Two cross bars under a pipe crawler must be held square to each other, and the powered body above them guarded against stones. Taking the bars' top faces as height zero, the bars are 42 mm wide with centres 83 mm either side of the middle, the side plates stand 116 mm apart, and the body's belly is at 10 mm; a locating coil, 16 mm wide and 50 mm long, hangs to 1 mm above zero with its centre 2 mm behind the middle, and metal must stay 30 mm clear of its sides. The crawler may ground on a stone with its whole 370 N in dirty water; 150 are needed a year.

One flat plate across both bars keeps them square and fills the gap under the belly, except round the coil. It is milled from 6061-T6 aluminium and anodised, which keeps it light and protects it in wet use.

The plate is 115.6 × 236 mm, with 0.2 mm of play at each side plate. Its 9.5 mm thickness leaves 0.5 mm below the belly. Four countersunk M5 screws, 35 mm either side of the middle, hold it to the bars with their heads flush.

A 96 × 124 mm window surrounds the coil, leaving 40 mm at its sides and at least 35 mm at its ends. The coil stays 1 mm above the plate's underside.

Left open, the window would let a stone narrower than it press on the coil and the belly with the whole 370 N. A glass-epoxy guard of 130 × 123 × 8 mm therefore closes it from below, between the bars, which are 18 mm deep. The guard is a piece of its own, asked of the cradle's designer, and the crawler must not run without it. Four countersunk M4 × 16 screws hold it, in threads through the rails 52.9 mm either side of the middle and 50 mm before and behind it; they end 1.5 mm below the plate's top. The guard reaches 7 mm under each side plate. These stand on the bars too, so they carry it if the rails give. If only a 40 mm strip of the guard carries the stone across the 116 mm between them, it bends by 370 × 116³ / (48 × 18,000 × 40 × 8³ / 12) = 0.39 mm, which keeps it off the coil, 1 mm above it.

The window leaves two rails 9.8 mm wide. If one takes 370 N at mid-span, simply supported, bending is 370 × 124 / 4 / (9.8 × 9.5² / 6) = 78 MPa, well inside the alloy's yield strength. At the M4 threads, 12 mm from the rail's ends, it is only 370 / 2 × 12 / ((9.8 − 4) × 9.5² / 6) = 25 MPa.

The model, in CadQuery:

```python
"""Cradle floor."""

import cadquery as cq

SIDE_X = 58
FLOOR_T, FLOOR_HALF = 9.5, 118
BAR_Y = 83
FLOOR_SCREWS = [(-35, 0), (35, 0)]
GUARD_SCREWS = [(x, y) for x in (-52.9, 52.9) for y in (-50, 50)]  # M4, in the middle of the rails
CLEAR = {1.6: 1.8, 2: 2.4, 2.5: 2.9, 3: 3.4, 4: 4.5, 5: 5.5, 6: 6.6, 8: 9}  # ISO 273
SIDES = (-1, 1)


def countersink(body, points, m):
    """For ISO 10642."""
    return body.pushPoints(points).cskHole(CLEAR[m], 2 * 1.12 * m, 90)


def rounded(w, h, r):
    return cq.Workplane("XY").box(w, h, FLOOR_T, centered=(True, True, False)).edges("|Z").fillet(r)


def make_cradle_floor():
    floor = rounded(2 * SIDE_X - 0.4, 2 * FLOOR_HALF, 8)
    floor = floor.cut(rounded(96, 124, 10))  # window for the sonde
    floor = countersink(
        floor.faces(">Z").workplane(origin=(0, 0, FLOOR_T)),
        [(x, t * BAR_Y) for t in SIDES for x, y in FLOOR_SCREWS],
        5,
    )
    return (
        floor.faces(">Z")
        .workplane(origin=(0, 0, FLOOR_T))
        .pushPoints(GUARD_SCREWS)
        .hole(4)  # M4 threads for the guard under the window
    )


result = make_cradle_floor()
```
